Splash and dust must be kept out of a car door where the arm of its door check passes through the end wall. With the arm's axis as datum, the wall has an opening 25 mm high and 23 mm wide in a recess 30 by 27 mm and 0.6 mm deep; the check's housing is bolted against the recessed side, and its 1.52 mm steel front plate is flat over 23.4 mm of its width, rounds back beyond that with a radius of 2.3 mm, and has an opening 10.3 mm high and 16.6 mm wide, with free space behind it 3 mm deep, 10 mm high (7.3 mm until the arm is in, and the part goes on before that) and 18.2 mm wide. The arm is 12 mm wide, 5 to 8.3 mm thick in height and up to 5 degrees askew about a point 8.8 mm behind the plate's front; it and the housing carry a grease that is safe for plastics and rubber; the part must stay on the housing before fitting, last from -40 to +85 °C, and is needed 200,000 times a year.

EPDM suits weather and this range of temperature, and compression moulding can make hooks that strip off the tool. Mineral oil swells EPDM, and so does synthetic hydrocarbon oil (PAO), so the check's grease must be free of both.

The joint between wall and housing is sealed by a thin skirt, 29 by 26 mm and 0.8 mm thick. In the 0.6 mm recess it is squeezed by a quarter above and below the opening, and the bolts still clamp steel on steel. At the left and right the plate's front rounds back from 11.7 mm off the axis, so there the squeeze fades from a quarter to nothing within 1.1 mm of the opening's edge: the skirt still touches all round, but only in a narrow band at the sides. A pad 21 mm square and 2 mm high stands in the wall's opening round the arm.

The window is 15 mm wide and 11.5 mm high. At 5 degrees the arm shifts by at most (8.8 + 2) × tan 5° = 0.9 mm at the pad's front, and there is 1.5 mm on each side, so the arm doesn't rub on the pad in its width.

A bare window wouldn't keep splash and dust out: it would leave 1.5 mm open at each side of the arm and 1.6 to 3.3 mm above and below it. So the window's front edge has a lip 0.4 mm thick all round, which leaves an opening 10 mm wide and 4 mm high. It laps the arm by 1 mm at each side, which is more than the shift of 0.9 mm, and by at least 0.5 mm above and below.

The arm folds the lip back into the window, where the shift still leaves it over 0.5 mm at the side; a window 14 mm wide would leave hardly 0.1 mm and pinch it. Slits at the lip's corners would gape as it folds, so it has none and stretches instead. The thickest part of the arm draws its edge from 26.3 to at most 40.6 mm, or by 54%, and ordinary moulding grades of EPDM break only beyond 200%.

Two hooks, 6.5 mm long and 0.8 mm thick, pass through the plate's opening beside the arm. They are no thicker because the window takes the rest of the opening's width. The arm goes in from the wall's side, so its drag on the lip presses the seal on the plate. Their barbs catch 0.8 mm behind its edges, and they reach 1.5 mm into the 3 mm of space.

The part in OpenSCAD (millimetres):

```openscad
// Dust seal. The arm's axis is z, height runs along x and width along y; z = 0 is the front of the housing's plate, and the wall lies toward +z.

$fn = 96;
eps = 0.01;

SHEET = 1.52;
CORNER = 0.8;
WINDOW_L = 11.5;
WINDOW_W = 15;
WINDOW_R = 1.5;
// the lip across the window's front, drawn free; its mouth is smaller than the arm all round
LIP_T = 0.4;
MOUTH_L = 4;
MOUTH_W = 10;
MOUTH_R = 1;
PLAY = 0.25;
// the door wall needs a seat 0.6 deep for it, so that the bolts clamp steel on steel
SKIRT_L = 29;
SKIRT_W = 26;
SKIRT_T = 0.8;
PAD_L = 21;
PAD_W = 21;
PAD_H = 2;
PAD_R = 2;
PAD_EDGE = 0.9;
// two hooks catch behind the housing's front plate
HOOK_L = 6.5;
HOOK_T = 0.8;
HOOK_H = 1.5;
BARB = 0.8;
OPENING_W = WINDOW_W + 2 * HOOK_T; // the front plate's

inner = WINDOW_W / 2;
edge = OPENING_W / 2;
tip = -SHEET - HOOK_H;

module rounded_rect(l, w, r) {
    offset(r) offset(delta = -r) square([l, w], center = true);
}

module skirt() {
    linear_extrude(SKIRT_T) rounded_rect(SKIRT_L, SKIRT_W, CORNER);
}

module pad_corner() {
    rotate_extrude()
        polygon(concat(
            [[0, 0], [PAD_R, 0]],
            [for (i = [0 : 24])
                let (a = i * 90 / 24)
                [PAD_R - PAD_EDGE + PAD_EDGE * cos(a), PAD_H - PAD_EDGE + PAD_EDGE * sin(a)]],
            [[0, PAD_H]]
        ));
}

module pad() {
    hull()
        for (x = [-1, 1], y = [-1, 1])
            translate([x * (PAD_L / 2 - PAD_R), y * (PAD_W / 2 - PAD_R), 0])
                pad_corner();
}

module hook() {
    root = SKIRT_T / 2; // reaches into the skirt
    rotate([90, 0, 90])
        linear_extrude(HOOK_L, center = true)
            polygon([
                [inner, root], [inner, tip], [edge - PLAY, tip],
                [edge + BARB, -SHEET - HOOK_H / 3], [edge + BARB, -SHEET],
                [edge, -SHEET], [edge, root]
            ]);
}

module window() {
    translate([0, 0, -LIP_T]) // leaves the lip at the pad's front
        linear_extrude(2 * PAD_H, center = true)
            rounded_rect(WINDOW_L, WINDOW_W, WINDOW_R);
}

module mouth() {
    linear_extrude(2 * PAD_H + 2 * eps, center = true)
        rounded_rect(MOUTH_L, MOUTH_W, MOUTH_R);
}

module seal() {
    difference() {
        union() {
            skirt();
            pad();
            hook();
            mirror([0, 1, 0]) hook();
        }
        window();
        mouth();
    }
}

seal();
```
